A thin-film coater works in a six-sided vacuum chamber. This part is its skeleton, which removable panels and plates close.

- Six panels lie on flats 502 mm across. The largest opening in a panel is 190 x 298 mm, centred.
- From its centre, each panel has M6 clearance holes at (±129, ±198), (±129, 0) and (0, ±200), and 5 mm dowel holes at (±129, 40).
- Top and bottom plates lie 414 mm apart. Each has 18 M6 clearance holes: six at the corners on a 532 mm circle, twelve on a 486 mm circle, 12.5° either side of each flat's middle. Two 5 mm dowels sit on a 510 mm circle, 20° and 200° from a flat's middle.
- All eight joints seal with 3.53 mm O-ring cord against flat faces.
- Pressure inside: 1e-6 mbar or lower. Air presses each plate with about 18 kN and each panel with about 8.5 kN.
- Yearly number: 30.

Eight O-ring joints meet on this one part, so it must be tight and true itself. Bolted posts would add leak paths, and welded ones would pull out of shape. I mill it in one piece from a 6061 ring forging, which at least comes with its hole. Most of the metal still becomes chips, which I accept at 30 a year.

The screw lines set the openings. Inward from 129 mm come 3 mm of thread, 7.7 of metal, a 4.6 groove and a 5.7 land. That leaves 216 mm, by 350 high. The end faces need the same row plus an outer edge, which makes the wall 35 mm.

Strength isn't the limit. The plates' 18 kN on six posts of at least 1,700 mm² is under 2 MPa. The panels load the posts harder, in bending. If their long edges carry all 8.5 kN, each post takes 7.4 kN inward, which is 320 N·m over 350 mm with free ends. On a section modulus of about 8,000 mm³ that makes 40 MPa, and 6061-T6 yields at some 240.

The grooves are 2.7 mm deep and squeeze the cord by 24% when metal meets metal. All threads are blind. One drilled through at (0, 200) would enter the chamber outside the O-ring.

The model, in CadQuery:

```python
"""Chamber frame. Six posts between two rings, from one ring forging."""

from math import cos, radians, sin
import cadquery as cq


def polar(radius, angle):
    return (radius * cos(radians(angle)), radius * sin(radians(angle)))


def circle_of(diameter, count, start=0):
    return [polar(diameter / 2, start + k * 360 / count) for k in range(count)]


def corners(x, y):
    return [(-x, -y), (x, -y), (x, y), (-x, y)]


PITCH = {2.5: 0.45, 3: 0.5, 4: 0.7, 5: 0.8, 6: 1, 8: 1.25, 10: 1.5, 12: 1.75}
CORE = {2.5: 2.05, 3: 2.5, 4: 3.3, 5: 4.2, 6: 5, 8: 6.8, 10: 8.5, 12: 10.2}  # tapping drills
GROOVE = {1.5: (2, 1.15), 2.5: (3.3, 1.9), 3.53: (4.6, 2.7)}  # cord: width, depth; 24% squeeze to a metal stop
CORD = 3.53
TIGHT = 0.02
APOTHEM, PANEL_T, FRAME_WALL = 263, 12, 35  # axis to the panels' outside; thicknesses of panel and wall
FRAME_A = APOTHEM - PANEL_T
FRAME_H = 414
FACES = range(0, 360, 60)
WINDOW, PANEL_SEAL = (216, 350, 25), (232, 366, 33)  # wide, high, corner
PLATE_SEAL, FRAME_BORE = (224, 40), (FRAME_A - FRAME_WALL, 32)  # apothem, corner
PANEL_SCREWS = corners(129, 198) + [(-129, 0), (129, 0), (0, -200), (0, 200)]
PLATE_SCREWS = circle_of(532, 6, 30) + circle_of(486, 6, 12.5) + circle_of(486, 6, -12.5)
PANEL_DOWELS = [(-129, 40), (129, 40)]
PLATE_DOWELS = circle_of(510, 2, 20)
DOWEL_IN = 7

SIDE = cq.Workplane("YZ", origin=(FRAME_A, 0, 0))
TOP = cq.Workplane("XY", origin=(0, 0, FRAME_H / 2))


def bore(face, d, depth, at):
    return face.pushPoints(at).circle(d / 2).extrude(-depth)


def tapped(face, size, depth, at):
    """Blind threads, with the core hole two pitches deeper."""
    return bore(face, size, depth, at).union(bore(face, CORE[size], depth + 2 * PITCH[size], at))


def reamed(face, d, depth, at):
    """Blind reamed holes, with the pilot hole 1 deeper."""
    return bore(face, d, depth, at).union(bore(face, round(d - 0.2, 1), depth + 1, at))


def oblong(w, h, r, depth):
    """A rounded block, inward from the side face."""
    return SIDE.rect(w, h).extrude(-depth).edges("|X").fillet(r)


def hexagon(apothem, r, depth):
    """A prism down from the top. Flats toward x, corners toward y."""
    points = circle_of(2 * apothem / cos(radians(30)), 6, 30)
    prism = TOP.polyline(points).close().extrude(-depth)
    return prism.edges("|Z").fillet(r) if r else prism


width, depth = GROOVE[CORD]

# One chamber face: window, O-ring groove, screws and dowels
w, h, r = PANEL_SEAL
panel_groove = oblong(w + width, h + width, r + width / 2, depth).cut(
    oblong(w - width, h - width, r - width / 2, depth)
)
panel_cuts = (
    oblong(*WINDOW, FRAME_WALL + 2)
    .union(panel_groove)
    .union(tapped(SIDE, 6, 12, PANEL_SCREWS))
    .union(reamed(SIDE, 5 - TIGHT, DOWEL_IN, PANEL_DOWELS))
)

# One end: O-ring groove, screws and dowels
plate_groove = hexagon(PLATE_SEAL[0] + width / 2, PLATE_SEAL[1] + width / 2, depth).cut(
    hexagon(PLATE_SEAL[0] - width / 2, PLATE_SEAL[1] - width / 2, depth)
)
plate_cuts = (
    plate_groove
    .union(tapped(TOP, 6, 13, PLATE_SCREWS))
    .union(reamed(TOP, 5 - TIGHT, DOWEL_IN, PLATE_DOWELS))
)

frame = hexagon(FRAME_A, 0, FRAME_H).cut(hexagon(*FRAME_BORE, FRAME_H))
for angle in FACES:
    frame = frame.cut(panel_cuts.rotate((0, 0, 0), (0, 0, 1), angle))
frame = frame.cut(plate_cuts).cut(plate_cuts.mirror("XY"))

result = frame
```
